The suction fan of a household robot runs at 27,000 rpm and would make the whole body hum if it touched hard plastic. This piece stands between the two. Heights are from the underside of the fan's housing.
- Fan: 110 g; housing 62 mm across; below it a motor can, 32 mm across and 19 mm long, on the same axis. The housing's outlet reaches 4 mm into a hard plastic duct that is screwed to the floor, with 0.1 mm free above and below it.
- Seat in the robot's floor: a round wall with a 38 mm bore and about 42 mm outside, its rim at −3. It is open 21.5 mm deep and narrows by 0.6 degrees. A slot about 9 mm wide runs down the wall from the rim, for the motor's lead, which leaves the can's side at −15.5.
- A foam ring above presses the fan down lightly.
- The fan must be held upright and centred, without fasteners, and go in by hand.
- Warm, dusty air; motor up to about 70 °C.
- 40,000 a year.

The mount has to carry the fan's weight and centre its motor with no hard contact. A single rubber sleeve with a flange does both. Nitrile rubber stands the motor's warmth, and the plain round shape is pressed and cured without undercuts.

The flange is 3 mm thick, which fills the gap between housing and rim. At 48 mm across it covers the whole rim with about 3 mm to spare.

The sleeve reaches 8 mm further down into the seat. Its bore is 31.2 mm on a 32 mm can, and its outside 37.2 mm in a 38 mm bore. Stretched over the can it measures about 37.9 mm and just fills the bore; the stretch grips the can, and the foam ring keeps the fan down. The wall is 3 mm thick and hardly squeezed, so nearly all of it stays free to give. In all it holds 11 mm of the 19 mm can, which keeps the fan upright and leaves the can's end in the open.

The fit by hand sets the sleeve's outside. At 38.6 mm, a press fit in the bore too, 3.7 mm of rubber would have 3 mm of room, a squeeze of 19%. At a modulus of 2.5 MPa that would put about 0.47 MPa on the 800 mm² of can inside the seat, or 380 N, and dry friction of 0.8 would make it a push of 300 N. At 37.2 mm the sleeve is squeezed only near its foot, where the bore has narrowed to 37.83 mm and the stretched sleeve measures 37.87 mm, and there by 0.02 mm in 3 mm, or 0.7%. Even over the whole 800 mm² that would be 0.017 MPa, or 14 N. The stretch over the can, 2.6% at the bore, adds at most 0.064 MPa of tension in the 49 mm² of the mount's section, a pull of 3.1 N, which presses on the can with 2π times as much, or 20 N. Together that makes a push of 27 N, which a hand gives easily.

The mount alone can't keep the fan off hard plastic. The outlet has only 0.1 mm above and below it in the duct, and a moulded rubber flange 3 mm thick can vary by more than that. The duct's designer is therefore asked to open its mouth to 1 mm all round the outlet, and to fill the gap with soft foam. Until the duct has both, the outlet can touch it and make the body hum. The mount itself stays the same for either duct.

The part in OpenSCAD (millimetres):

```openscad
// Fan mount, about the fan's axis. The underside of the fan's housing, from which the brief measures, is at z = 46.5.

$fn = 96;

FAN_Z = [46.5, 58.5];
FAN_MOTOR_D = 32;

z = FAN_Z[0];

module mount() {
    // the can stretches the sleeve from 37.2 to about 37.9 across, which just fills the seat's 38 mm bore
    rotate_extrude()
        polygon([
            [FAN_MOTOR_D / 2 - 0.4, z],
            [24, z],
            [24, z - 3],
            [18.6, z - 3],
            [18.6, z - 11],
            [FAN_MOTOR_D / 2 - 0.4, z - 11]
        ]);
}

mount();
```
